A robot runs on a slide-on tool battery of 0.45 kg, carried upside down on its deck. Design the holder it slides into from the rear; 300 a year, without tooling.

The datum is the middle of the seat on the deck, where screws can come from below.
- The pack's upper front edge lies 33.5 mm ahead and 48.5 mm up. The pack rises 10 degrees to the rear.
- Down from its upper face, the body is 27 mm deep. Below it a 44 mm neck carries rails 50 mm wide, from 35 to 40 mm. Both start 18 mm behind the front.
- A sprung pawl, 20 mm wide and 6 mm long, drops 2.5 mm below the rails, 66 mm behind the front.
- Two contact blades, 10 x 0.8 mm, stand 28 mm apart, 29 mm behind the front. They are 16.5 mm tall above a foot screwed on from below, and must stand 9 mm proud.
- A tilting camera sweeps to 34 mm ahead of the datum.
- The pack must stay in when the robot rolls over.

Undercut rails, a slanted seat and a hollow inside would need a mould with slides. Sintered PA12 makes them in one piece, with no tool.

The dock is a wedge, 60 mm wide, whose front stays 31 mm ahead of the datum, clear of the camera. Its channel follows the pack with 0.3 mm of play on each face. The lips over the rails are 7.4 mm thick and overlap them by 2.7 mm on each side, ample for an upturned pack of 0.45 kg. The channel flares at the rear to guide the rails in.

A notch in the floor catches the pawl. Round the blades the floor is 7.5 mm thick, which leaves 9 of their 16.5 mm standing proud and gives their screws threaded inserts.

Elsewhere the side walls are 3 mm, or 2 mm behind their recesses and grooves, and the floor is 2 mm. The underside is open, so powder falls out and the leads can reach the deck. Four corner columns take inserts for screws from below.

The model, in CadQuery:

```python
"""Dock."""

import cadquery as cq

SIDES = (-1, 1)
lead_in = 0.5
sheet_t = 2.5
deck_z = 78.5
dock_y = 57.5
battery_y, battery_z, battery_tilt = 24, 129.5, 10  # pushed home, the pack stays clear of the tilting camera
battery_l = 110
battery_t = 27
tower_w, tower_y, tower_z, rail_w, rail_t = 44, (18, 104), -40, 50, 5
latch_w = 20
latch_y = 66
pawl_l = 6
pawl_h = 2.5
dock_w, dock_front, dock_rear, dock_play = 60, -31, 43, 0.3
dock_top_y, dock_step, dock_rib_y = (4, 78), 10, (-13, -7, -1, 37)
dock_window, dock_window_depth = ((22, 6), (22, 20)), 3
dock_wall, dock_floor_t, dock_screw_xy = 2, 7.5, 22.5
blade_x = 14
blade_y = 29
blade_w = 10
blade_t = 0.8
blade_screw = 6
blade_play = 0.3
insert_d, insert_l = 4, 5


def block(xs, ys, zs):
    """A box between two values along each axis."""
    middle = (sum(xs) / 2, sum(ys) / 2, sum(zs) / 2)
    return cq.Workplane("XY", origin=middle).box(*(abs(b - a) for a, b in (xs, ys, zs)))


on_dock = cq.Location((0, battery_y - dock_y, battery_z - deck_z - sheet_t), (1, 0, 0), battery_tilt)  # the pack's place on the dock
floor_z = tower_z - dock_play
blade_z = floor_z - dock_floor_t


def slanted(y, z):
    """A point of the pack's side view in the dock's."""
    p = (on_dock * cq.Location((0, y, z))).toTuple()[0]
    return p[1], p[2]


def place(part):
    """A part of the pack's frame, moved to the dock's."""
    return cq.Workplane(obj=part.val().moved(on_dock))


def make_dock():
    """Hollow wedge with the tool side of the pack's rails, the latch's notch and the blades' slots."""
    p, top, wall = dock_play, -battery_t - dock_play, dock_wall
    nose, tail = (slanted(y, top) for y in dock_top_y)
    slot_y = (blade_y - blade_w / 2 - blade_play, blade_y + blade_w / 2 + blade_play)

    slide = (
        block((-tower_w / 2 - p, tower_w / 2 + p), (tower_y[0] - p, battery_l), (floor_z, 0))
        .union(block((-rail_w / 2 - p, rail_w / 2 + p), (tower_y[0] - p, battery_l), (floor_z, tower_z + rail_t + p)))
        .union(
            cq.Workplane("XY", origin=(0, dock_top_y[1], floor_z))
            .polyline([(-rail_w / 2, -4), (rail_w / 2, -4), (rail_w / 2 + 1.5, 2), (-rail_w / 2 - 1.5, 2)])
            .close()
            .extrude(rail_t + 2 * p + lead_in)
        )
        .union(block((-latch_w / 2 - p, latch_w / 2 + p), (latch_y - p, latch_y + pawl_l + p), (floor_z - pawl_h - p, floor_z)))
    )
    for s in SIDES:
        slide = (
            slide
            .union(block((s * (blade_x - blade_t / 2 - blade_play), s * (blade_x + blade_t / 2 + blade_play)), slot_y, (blade_z - 1, floor_z)))
            .union(block((s * (blade_x - 2.5), s * blade_x), slot_y, (blade_z - 1, blade_z + 2)))
            .union(
                cq.Workplane("XY", origin=(s * (blade_x - blade_screw), blade_y, blade_z))
                .circle(insert_d / 2)
                .extrude(insert_l + 1)
            )
        )

    pads = block(
        (-blade_x - wall - 1, blade_x + wall + 1), (slot_y[0] - wall, slot_y[1] + wall), (blade_z, floor_z)
    ).union(
        block((-latch_w / 2 - wall, latch_w / 2 + wall), (latch_y - wall, dock_top_y[1]), (floor_z - pawl_h - wall, floor_z))
    )

    (window_y, window_z), (window_l, window_h) = dock_window
    room = (
        cq.Workplane("YZ")
        .polyline([
            (dock_front + wall + 1, -1),
            (dock_rear - wall - 1, -1),
            slanted(dock_top_y[1] - wall - 1, floor_z - wall),
            slanted(tower_y[0] - p - wall, floor_z - wall),
            slanted(tower_y[0] - p - wall, top - wall),
            slanted(dock_top_y[0] + wall + 1, top - wall),
            (nose[0] + wall + 1, dock_step + 1),
            (dock_front + wall + 1, dock_step - wall),
        ])
        .close()
        .extrude(dock_w / 2 - wall - 1, both=True)
        .cut(place(pads))
        .cut(
            cq.Workplane("XY")
            .rarray(2 * dock_screw_xy, 2 * dock_screw_xy, 2, 2)
            .box(9, 9, 2 * battery_t)
        )
        .cut(
            cq.Workplane("XY")
            .pushPoints([(s * dock_w / 2, window_y) for s in SIDES])
            .box(2 * (dock_window_depth + wall), window_l + 2 * wall, 2 * battery_t)
        )
    )

    dock = (
        cq.Workplane("YZ")
        .polyline([
            (dock_front, 0),
            (dock_rear, 0),
            (tail[0] + 2, tail[1] - 16),
            tail,
            nose,
            (nose[0], dock_step + 4),
            (dock_front, dock_step),
        ])
        .close()
        .extrude(dock_w / 2, both=True)
        .edges()
        .filter(lambda e: abs(e.Center().x) > dock_w / 2 - 0.1 and e.Center().y < nose[0] + 0.1)
        .fillet(3)
    )
    for s in SIDES:
        dock = dock.cut(
            cq.Workplane("XY", origin=(s * dock_w / 2, window_y, window_z))
            .box(2 * dock_window_depth, window_l, window_h)
            .edges("|X")
            .fillet(3)
        )
        for y in dock_rib_y:
            dock = dock.cut(
                cq.Workplane("YZ", origin=(s * dock_w / 2, y, 11 + y / 10))
                .slot2D(17 + y / 6, 2.5, 90 + battery_tilt / 2)
                .extrude(1, both=True)
            )
    return (
        dock
        .cut(room)
        .cut(place(slide))
        .cut(
            cq.Workplane("XY")
            .rarray(2 * dock_screw_xy, 2 * dock_screw_xy, 2, 2)
            .circle(insert_d / 2)
            .extrude(insert_l + 1.5)
        )
    )


result = make_dock()
```
